In each shoulder of a toy robot a hub swings about 15° each way, driven by a push rod, and takes the arm along through a springy detent leaf. Measured outward from the robot's middle plane, the arm's 9 mm journal lies from 23.1 to 27.4 mm, and a torso wall round the arm stands from 27.6 mm. The PA6 rod, with a 4.25 mm eye, lies from 10.3 to 12.8 mm, 12.5 mm from the shoulder axis. A keeper beside the rod's middle, about 10 mm out, stops it from sliding inward off its pin. Opposite the rod, the leaf's centre line passes 7.75 mm from the axis; its ends, 0.9 mm thick, reach 11.6 mm to each side and lie from 19.5 to 22.5 mm out. The leaf clicks into a wheel screwed to the arm's end, which is 17 mm across from 17.7 to 19.2 mm out and 14 mm across from there to 23 mm. The detent lets go at 50 mN m at most. Left and right shoulders together need 200,000 a year.

At 50 mN m the rod pushes with 50/12.5 = 4 N, so the part is lightly loaded but must run freely without oil. Acetal does that on the journal and on the PA6 rod, and is injection moulded in one pull.

A 2.4 mm plate with a 9.3 mm bore carries everything. A 16 mm collar on its outer side bears on the torso wall when someone pulls the arm. The rod lies more than 10 mm further in, so its 4 mm pin stands on a column 5.5 to 5.7 mm thick. The column is cored from behind to keep the wall even, and sees 4 × 11.7 / 17.5 = 2.7 MPa at the plate.

Two slotted posts hold the leaf. Their slots are 0.86 mm wide and pinch its 0.9 mm ends, with a bevelled mouth to guide them in.

The hub is symmetrical about the line through pin and axis. Turned over, it fits the other shoulder, so one mould serves both.

The model, in CadQuery:

```python
"""Arm hub. Swings on the arm's stub; the push rod's pin is at -y, the seat of the detent strip at +y."""

import cadquery as cq

DRAFT = 1.0  # collar
CORE_DRAFT = 0.6  # column, its core, and the posts
PLAY = 0.2  # running fit between mouldings
ARM_CRANK = 12.5
ROD_X = (10.3, 12.8)
ROD_PIN_D = 4
ARM_STUB = [(42, 16), (27.4, 12), (23.1, 9)]  # each step ends at x and has this diameter
HUB_X = (19.5, 23.2, 25.6, 27.2)  # posts, plate, collar, end
HUB_BOSS_R, HUB_COLLAR_D = 2.8, 16
STRIP_AT = 7.3
STRIP_SPAN = 20
STRIP_T = 0.9


def rod_pin(y, root):
    """The push rod's pin. It points inward; a keeper beside the rod's middle holds the rod on it."""
    r = ROD_PIN_D / 2
    return (
        cq.Workplane("XY", origin=(0, y, 0))
        .polyline([(root, 0), (root, r + 0.02), (ROD_X[0] + 0.2, r - 0.02), (ROD_X[0] - 0.1, r - 0.3), (ROD_X[0] - 0.1, 0)])
        .close()
        .revolve(360, (0, 0, 0), (1, 0, 0))
    )


posts, plate, collar, end = HUB_X
strip_y = STRIP_AT + STRIP_T / 2
ends = [(strip_y, s * (STRIP_SPAN / 2 + 1.4)) for s in (1, -1)]

hub = (
    cq.Workplane("YZ", origin=(plate, 0, 0))
    .circle(HUB_COLLAR_D / 2 + 0.2)
    .extrude(collar - plate)
    .pushPoints([(-ARM_CRANK / 2, 0)])
    .slot2D(ARM_CRANK + 2 * HUB_BOSS_R + 1.4, 2 * HUB_BOSS_R + 1.4)
    .extrude(collar - plate)
    .polyline([(0, -6), (STRIP_AT - 2, -13), (STRIP_AT + 2.8, -13), (STRIP_AT + 2.8, 13), (STRIP_AT - 2, 13), (0, 6)])
    .close()
    .extrude(collar - plate)
)

# takes a pull on the arm to the torso's wall
hub = hub.union(
    cq.Workplane("ZY", origin=(end, 0, 0)).circle(HUB_COLLAR_D / 2).extrude(end - collar + 0.5, taper=-DRAFT)
)

column_x = ROD_X[1] + PLAY
column = (
    cq.Workplane("YZ", origin=(column_x, -ARM_CRANK, 0))
    .circle(HUB_BOSS_R - 0.05)
    .extrude(plate + 0.5 - column_x, taper=-CORE_DRAFT)
)
hub = hub.union(column).union(rod_pin(-ARM_CRANK, ROD_X[1] + 1))

post_outline = cq.Sketch().push(ends).rect(3.8, 2.8).reset().vertices().fillet(0.5)
hub = hub.union(
    cq.Workplane("YZ", origin=(posts, 0, 0)).placeSketch(post_outline).extrude(plate + 0.5 - posts, taper=-CORE_DRAFT)
)

# pinches the strip's ends
hub = hub.cut(
    cq.Workplane("YZ", origin=(posts - 1, strip_y, 0))
    .rect(STRIP_T - 0.04, STRIP_SPAN + 3.4)
    .extrude(plate - posts + 1)
)
hub = hub.cut(
    cq.Workplane("YZ", origin=(posts, strip_y, 0)).rect(STRIP_T + 0.5, STRIP_SPAN + 3.8).extrude(0.4, taper=35)
)

hub = hub.cut(
    cq.Workplane("YZ", origin=(plate - 1, 0, 0)).circle((ARM_STUB[2][1] + 0.3) / 2).extrude(end - plate + 2)
)

core_x = ROD_X[1] + 2
hub = hub.cut(
    cq.Workplane("YZ", origin=(core_x, -ARM_CRANK, 0)).circle(1.2).extrude(collar + 1 - core_x, taper=-CORE_DRAFT)
)

result = hub
```
